Each grounding lead carries a warning and a test date that must be readable from both sides, on flat areas of at least 35 x 35 mm. The label goes on a round green lead, 5.7 mm in diameter, after terminals 10 mm wide have been fitted at both ends, and it must stay put while the lead is coiled and handled in damp rooms. Plan for 5,000 a year, applied by hand at the bench.

With 10 mm terminals already on a 5.7 mm lead, a close-fitting sleeve cannot be slid on, so the label is a strip that wraps round and sticks to itself. The two halves back each other as a flag, which gives a printable face on each side.

The strip is adhesive vinyl 0.2 mm thick: soft enough to follow the lead, and stiff enough as a double layer to stand out as a flag. It is 38.5 mm wide and about 103 mm long before wrapping. The flag reaches 45 mm from the lead's axis, of which about 40 mm is flat.

A steel-rule die cuts the outline in one stroke. The free corners have a 1 mm radius, as square ones lift and peel first.

The model, in build123d:

```python
"""Label. One strip, wrapped round the lead along x and stuck to itself; the flag lies toward +y."""

from build123d import *

LEAD_D = 5.7
LABEL_W, LABEL_L, LABEL_T, LABEL_FOLD, LABEL_CORNER, ADHESIVE = 38.5, 45, 0.2, 1.5, 1, 0.05

r, fold = (LEAD_D + LABEL_T) / 2, LABEL_FOLD + LABEL_T / 2
upper = LABEL_T + ADHESIVE - r
with BuildPart() as label:
    with BuildLine(Plane.YZ) as path:
        Line((LABEL_L, -r), (0, -r))
        CenterArc((0, 0), r, -90, -270)
        FilletPolyline((r, 0), (r, upper), (LABEL_L, upper), radius=fold)
    with BuildSketch(Plane.XZ.offset(-LABEL_L)):
        with Locations((0, -r)):
            Rectangle(LABEL_W, LABEL_T)
    sweep(path=path.wire())
    fillet(label.edges().filter_by(Axis.Z).group_by(Axis.Y)[-1], LABEL_CORNER)

result = label.part
```
